- Holds a push switch in the palm of a fingerless glove. Clenching the hand presses the switch through a soft lid.
- Datum: centre of the outer floor, which lies against the wearer's palm; z toward the lid.
- Circuit board: 22.6 mm diameter, 1 mm thick, with its underside at z = 2.5 and solder joints less than 1 mm deep beneath it.
- Lid: meets the case at z = 9 and closes over a 26 mm body. Its skirt presses the board down; its soft lip needs something to hook under.
- Lead: 2.4 mm diameter, leaves sideways toward the wrist with its axis at z = 5.3. A 3.6 mm ferrule on it, inside the case, must take any pull.
- Load: a clenched hand; sweat.
- Must open again by hand for repair.
- 30,000 a year.

Clenched fingers push the switch against this floor, so the case must be stiff where the lid is soft. It is a round ABS cup, moulded with its parting at the rim, with a wall 1.4 mm thick and a floor of 1.5 mm.

A ledge 1.3 mm wide carries the board's edge at z = 2.5, which leaves 1 mm under it for solder. The bore opens from 23 to 23.2 mm, so the board drops in and the core draws out.

At the mouth a rim stands out 0.6 mm and is 1.2 mm high. The lid's lip snaps under it and peels off again, so no screw is needed.

The lead leaves through an open notch 2.4 mm wide. The lead is laid in from above, and the 3.6 mm ferrule cannot follow it out. The floor's outer edge is rounded to 2 mm, because it rests on skin.

The model, in FreeCAD:

```python
"""Sensor case."""

import math
import FreeCAD as App
import Part
from FreeCAD import Vector

DRAFT = 0.7
SENSOR_D = 26
SENSOR_H = 9
SENSOR_WALL = 1.5
SENSOR_BOARD_T = 1
LEAD_D = 2.4
RIM_W = 0.6
RIM_T = 1.2
FERRULE_D = 3.6
SENSOR_LEDGE = SENSOR_WALL + 1  # the board lies on it, clear of its solder joints
LEAD_Z = SENSOR_LEDGE + SENSOR_BOARD_T + FERRULE_D / 2


def tan(degrees):
    return math.tan(math.radians(degrees))


def rounded(before, p, after, radius):
    """The start, middle and end of the arc that rounds corner p."""
    a, b = (before - p).normalize(), (after - p).normalize()
    half = a.getAngle(b) / 2
    reach = radius / math.tan(half)
    return p + a * reach, p + (a + b).normalize() * (radius / math.sin(half) - radius), p + b * reach


def rectangle(x, y, z, length, width):
    x0, x1 = x - length / 2, x + length / 2
    y0, y1 = y - width / 2, y + width / 2
    return Part.makePolygon([Vector(x0, y0, z), Vector(x1, y0, z), Vector(x1, y1, z), Vector(x0, y1, z), Vector(x0, y0, z)])


def block(x, y, length, width, z0, z1, draft=DRAFT):
    """A drafted rib or pad from z0 to z1, with its sizes at z1."""
    grow = 2 * abs(z1 - z0) * tan(draft)
    return Part.makeLoft([rectangle(x, y, z, length + g, width + g) for z, g in ((z0, grow), (z1, 0))], True, True)


def lead_notch():
    return block(0, 1 - SENSOR_D / 2, LEAD_D, 4.4, SENSOR_H, LEAD_Z - LEAD_D / 2)


r, bore = SENSOR_D / 2, SENSOR_D / 2 - SENSOR_WALL
outside = [(r, SENSOR_H - RIM_T), (r + RIM_W, SENSOR_H - RIM_T), (r + RIM_W, SENSOR_H)]
inside = [(bore + 0.1, SENSOR_H), (bore, SENSOR_LEDGE), (bore - 1.3, SENSOR_LEDGE), (bore - 1.6, SENSOR_WALL), (0, SENSOR_WALL)]
points = [Vector(x, 0, z) for x, z in outside + inside]
centre = Vector(0, 0, 0)
start, middle, end = rounded(centre, Vector(r - 0.12, 0, 0), points[0], 2)
arc = Part.Arc(start, middle, end).toShape()
profile = Part.Face(Part.Wire([arc] + Part.makePolygon([end] + points + [centre, start]).Edges))
part = profile.revolve(centre, Vector(0, 0, 1), 360)

result = part.cut(lead_notch())
Part.show(result)
```
